- Closes one end of a slide's channel-shaped base and carries the two bumpers that catch a runaway carriage.
- Datum: the module's end plane, mid-width, machine bed; x inward, z up, in mm.
- Base: 135 wide, end face at x 10, ledges at z 25 from |y| 36 out to shoulders that rise to z 27.5, at |y| 52 on one side and 52.5 on the other. Its threads: M5 from above at x 14 and 26, y ±42, 9.5 deep; M4 endways at y ±44, z 8; M3 endways at y ±65, z 50.5.
- Rails on the ledges begin at x 31.
- Bumpers: 16 diameter, 15 long, one M4 screw each, y ±25, z 56, with their backs at x 30.
- Load: 8.2 kN outward at z 56, shared by both bumpers.
- Tool plates may pass over at z 67. The block must not touch the bed.
- M3 nuts, 5.5 across flats, must slide into the base's side slots at z 18.5 with the block fitted.
- 1,000 a year.

The bumper load acts 31 mm above the ledges, so it tips the block with 8,200 N × 31 mm = 254 N m. A plain end plate would hang on its small endways screws. This block therefore has a boss, 97 mm wide, that reaches in over the ledges and is held down by four M5. It ends at x 30, 1 mm short of the rails. On a boss 100 mm wide, the 3 mm fillets between boss and plate would reach |y| 53 and foul the base's shoulder at |y| 52 by 0.17 mm, so the plate couldn't seat on the base's end. At 97 mm the fillets end at |y| 51.5, and 1.75 mm of wall is left beside the M5 heads' bores. The screws' grip under a full crash is still to be tested.

The block is milled from 6061-T6 flat bar. The plate is 10 mm thick, and its foot stands 0.5 mm off the bed. The M5 heads seat at z 37, so 20 mm screws reach 8 mm into the base.

The M3 screws lie only 2.5 mm from the side, less than their head's radius, so their seats open sideways. Notches 6 mm high and 6.5 mm deep continue the side slots and let nuts through.

The part in FreeCAD (millimetres):

```python
"""End block."""

import FreeCAD as App
import Part
from FreeCAD import Vector

PITCH = {2.5: 0.45, 3: 0.5, 4: 0.7, 5: 0.8, 6: 1, 8: 1}  # thread: pitch; M8 is the fine thread
CLEAR = {3: 3.4, 4: 4.5, 5: 5.5}
SINK = {3: 6, 4: 7.5, 5: 9.5}
WIDTH = 135
END_PLATE = 10
SIDE = WIDTH / 2
SEAT_Z = 25
SLOT_Z = 18.5
END_HEIGHT, END_DEPTH, BOSS_WIDTH, BOSS_FILLET, BOSS_CHAMFER, END_CORNER, END_CHAMFER = 65, 30, 97, 3, 1.5, 1.5, 0.8  # the boss's fillets end short of the base's shoulders
FOOT_SCREW_Y = 44
FOOT_SCREW_Z = 8
FOOT_SCREW_SINK = 4.5
BEAD_SCREW_Y = 65
BEAD_SCREW_Z = 50.5
BEAD_SCREW_SINK = 4
BOSS_SCREW_XS = (14, 26)
BOSS_SCREW_Y = 42
BOSS_SCREW_SEAT = 37
NOTCH_HEIGHT, NOTCH_DEPTH, NOTCH_CORNER = 6, 6.5, 2.2  # clears the whole side slot, so that its nuts go in with the end blocks on
END_LIFT = 0.5  # the end plates stand clear of the machine bed
BUMPER_Y = 25
BUMPER_Z = 56
BUMPER_THREAD = 12

BOSS_SCREWS = [(x, y) for x in BOSS_SCREW_XS for y in (-BOSS_SCREW_Y, BOSS_SCREW_Y)]
X = Vector(1, 0, 0)


def rounded_plate(y0, z0, y1, z1, radius):
    """A plate as thick as the end plate, with its four corners rounded."""
    plate = Part.makeBox(END_PLATE, y1 - y0, z1 - z0, Vector(0, y0, z0))
    corners = [e for e in plate.Edges if e.BoundBox.XLength > END_PLATE / 2]
    return plate.makeFillet(radius, corners)


def slot(y, z, spacing, width, depth):
    """A slot along y, centred on (y, z) and cut from x = 0."""
    y0, y1, r = y - spacing / 2, y + spacing / 2, width / 2
    a, b = Vector(0, y0, z - r), Vector(0, y1, z - r)
    c, d = Vector(0, y1, z + r), Vector(0, y0, z + r)
    wire = Part.Wire([
        Part.LineSegment(a, b).toShape(),
        Part.Arc(b, Vector(0, y1 + r, z), c).toShape(),
        Part.LineSegment(c, d).toShape(),
        Part.Arc(d, Vector(0, y0 - r, z), a).toShape(),
    ])
    return Part.Face(wire).extrude(Vector(depth, 0, 0))


block = rounded_plate(-SIDE, END_LIFT, SIDE, END_HEIGHT, END_CORNER)
block = block.makeChamfer(END_CHAMFER, [e for e in block.Edges if e.BoundBox.XMax < 0.01])
boss = Part.makeBox(END_DEPTH - END_PLATE, BOSS_WIDTH, END_HEIGHT - SEAT_Z, Vector(END_PLATE, -BOSS_WIDTH / 2, SEAT_Z))
block = block.fuse(boss).removeSplitter()
block = block.makeFillet(BOSS_FILLET, [
    e for e in block.Edges
    if e.BoundBox.ZLength > 1
    and abs(e.CenterOfMass.x - END_PLATE) < 0.01
    and abs(abs(e.CenterOfMass.y) - BOSS_WIDTH / 2) < 0.01
])
block = block.makeChamfer(BOSS_CHAMFER, [
    e for e in block.Edges
    if abs(e.CenterOfMass.x - END_DEPTH) < 0.01 and abs(e.CenterOfMass.z - END_HEIGHT) < 0.01
])

for side in (-1, 1):
    # the side slots run on through the plate
    y = side * SIDE
    block = block.cut(rounded_plate(y - NOTCH_DEPTH, SLOT_Z - NOTCH_HEIGHT / 2, y + NOTCH_DEPTH, SLOT_Z + NOTCH_HEIGHT / 2, NOTCH_CORNER))
    # the upper screws' seats open to the sides
    block = block.cut(slot(y, BEAD_SCREW_Z, 2 * (SIDE - BEAD_SCREW_Y), SINK[3], BEAD_SCREW_SINK))
    block = block.cut(Part.makeCylinder(CLEAR[3] / 2, END_PLATE, Vector(0, side * BEAD_SCREW_Y, BEAD_SCREW_Z), X))

    foot = Vector(0, side * FOOT_SCREW_Y, FOOT_SCREW_Z)
    block = block.cut(Part.makeCylinder(SINK[4] / 2, FOOT_SCREW_SINK, foot, X))
    block = block.cut(Part.makeCylinder(CLEAR[4] / 2, END_PLATE, foot, X))

    bumper = Vector(END_DEPTH, side * BUMPER_Y, BUMPER_Z)
    block = block.cut(Part.makeCylinder(4 / 2, BUMPER_THREAD, bumper, -X))
    block = block.cut(Part.makeCylinder((4 - PITCH[4]) / 2, END_DEPTH, bumper, -X))

for x, y in BOSS_SCREWS:
    block = block.cut(Part.makeCylinder(SINK[5] / 2, END_HEIGHT - BOSS_SCREW_SEAT, Vector(x, y, BOSS_SCREW_SEAT)))
    block = block.cut(Part.makeCylinder(CLEAR[5] / 2, END_HEIGHT - SEAT_Z, Vector(x, y, SEAT_Z)))

result = block.removeSplitter()
Part.show(result)
```
